The tail of a small payload aeroplane sits on a tube that is held in the pod by two clamps, 80 mm apart. This part carries the rear clamp. Heights are from the tube's axis.

- Tube: 15.9 mm across, passing through without touching.
- Clamp: bolts to the front face with two M3 screws, one 16 mm to port at axis height, one 24 mm to starboard and 4.6 mm down.
- Pod sides: 2 mm thick, inner faces 41 mm each side of the axis. They may be slotted, centred 2 mm above the axis.
- Room: a deck lies 15 mm above the axis, and a sloping panel passes 19 mm below it.
- Web: a level sheet of 1 mm plywood, 82 mm wide, lies against the deck's underside. Its rear edge is glued to this part's front face, and it takes the sideways load.
- Loads from the clamp: about 115 N down, or 60 N sideways.
- Dry indoor-like conditions; glue may be used.
- Three a year.

The clamp's downward load has to reach two thin sides 82 mm apart, and its sideways load the web under the deck. Both run in the plane of the part, so a flat plate is enough. The 60 N sideways puts 0.7 MPa on the web's glued edge of 82 × 1 mm. I laser-cut it from 3 mm birch plywood, which needs no tool and glues well to the sides.

The plate fills the width and runs from 14 mm below the axis to the deck, which leaves 5 mm to the sloping panel. The tube's hole is 16.4 mm, so the tube bears only in its clamp. That leaves about 6 mm of wood below the hole and 7 mm above. With 57 N going to each side, the bending there is about 4 MPa.

A 14 mm tab on each side sets the height and carries the load even before the glue does: 57 N over 14 × 3 mm is 1.4 MPa in shear.

The model, in CadQuery:

```python
"""Tail frame. x to starboard, y up with the tube's axis at y = 103, z aft from the front face."""

import cadquery as cq

PLY = 2
FRAME_PLY = 3
POD_SKIN = 2
M3_CLEAR = 3.2
POD_HALF = 45
POD_TOP = 120
SIDE_OUT = POD_HALF - POD_SKIN
SIDE_IN = SIDE_OUT - PLY
DECK_Z = POD_TOP - PLY
TAIL_FRAME_TAB = 105
TAB = 14
TAIL_FRAME_Z = 89
BOOM_D = 15.875
BOOM_Z = 103
CLAMP_HOLES = [(-16, 0), (24, -4.6)]


def patch(x0, x1, y0, y1):
    """A plate between these lines, as thick as the frame."""
    return (
        cq.Workplane("XY")
        .center((x0 + x1) / 2, (y0 + y1) / 2)
        .rect(abs(x1 - x0), abs(y1 - y0))
        .extrude(FRAME_PLY)
    )


def holes(places, diameter):
    return cq.Workplane("XY").pushPoints(places).circle(diameter / 2).extrude(FRAME_PLY)


result = (
    patch(-SIDE_IN, SIDE_IN, TAIL_FRAME_Z, DECK_Z)
    .union(patch(-SIDE_OUT, SIDE_OUT, TAIL_FRAME_TAB - TAB / 2, TAIL_FRAME_TAB + TAB / 2))
    .cut(holes([(0, BOOM_Z)], BOOM_D + 0.5))
    .cut(holes([(y, BOOM_Z + z) for y, z in CLAMP_HOLES], M3_CLEAR))
)
```
